One bush is to serve every 90 mm pivot of a demolition grab, 14 places a grab and 1,120 a year.

The pins are 89.8 mm across and hardened. The bores are 100 mm. Most are in levers 50 mm thick; two are in cylinder eyes 100 mm wide, which take two bushes each. A dust seal fills the first 4 mm at both ends of every bore.

Grease comes in at the middle of the bore's length, from one side only, and the bush may be pressed in at any angle. Worst load: 704 kN on a cylinder eye. Motion is slow, to and fro through about 65 degrees at most, in concrete dust, with greasing once a day. Running play should be a little over 0.1 mm once fitted.

The 50 mm lever less two seals leaves 42 mm, so that is the length everywhere. Two of them in an eye leave an 8 mm gap in the middle, where the grease comes in.

Each bush in an eye carries 352 kN. On the 35 mm that bears, without groove and chamfers, that is 352,000 / (90 × 35) = 112 MPa. Slow motion under such pressure in dust calls for a hard face, so the bush is turned from 16MnCr5 tube, case-hardened and ground.

The wall is 5 mm. The outside is 0.09 mm over the bore for the press fit, which closes the 90 mm inside by about 0.07 mm and leaves 0.13 mm of play.

A groove 5 mm wide and 1 mm deep runs round the outside and another round the inside, joined by a 4 mm hole. Grease therefore gets through at whatever angle the bush is pressed in. The outer ends taper to start the pressing.

CAD program (build123d, mm):

```python
"""Large bush."""

from build123d import *

LUG_T = 50
PIN_D = 90
BUSH_WALL, BUSH_PRESS, BUSH_GROOVE_W, BUSH_GROOVE, BUSH_HOLE_D = 5, 0.09, 5, 1, 4
DUST_SEAL_W = 4  # one at each end of a bore, beside its bush


def turned(*profile):
    """The half section (radius, z) of a round piece, ready to revolve."""
    return Face(Wire.make_polygon([(r, 0, z) for r, z in profile]))


def facing(at, way):
    """A place whose +z points out of a face."""
    return Location(Plane(origin=Vector(at), z_dir=Vector(way)))


def bush_od(d):
    return d + 2 * BUSH_WALL


BUSH_L = LUG_T - 2 * DUST_SEAL_W
d = PIN_D

r, outer, a, b = d / 2, (bush_od(d) + BUSH_PRESS) / 2, (BUSH_L - BUSH_GROOVE_W) / 2, (BUSH_L + BUSH_GROOVE_W) / 2
with BuildPart() as part:
    revolve(turned((r + 1, 0), (outer - 1, 0), (outer, 2), (outer, a), (outer - BUSH_GROOVE, a), (outer - BUSH_GROOVE, b), (outer, b), (outer, BUSH_L - 2), (outer - 1, BUSH_L),
                   (r + 1, BUSH_L), (r, BUSH_L - 1), (r, b), (r + BUSH_GROOVE, b), (r + BUSH_GROOVE, a), (r, a), (r, 1)), Axis.Z)
    with Locations(facing((0, 0, BUSH_L / 2), (0, 1, 0))):  # grease passes from the outer groove to the inner
        Hole(BUSH_HOLE_D / 2, outer + 1)

result = part.part
```
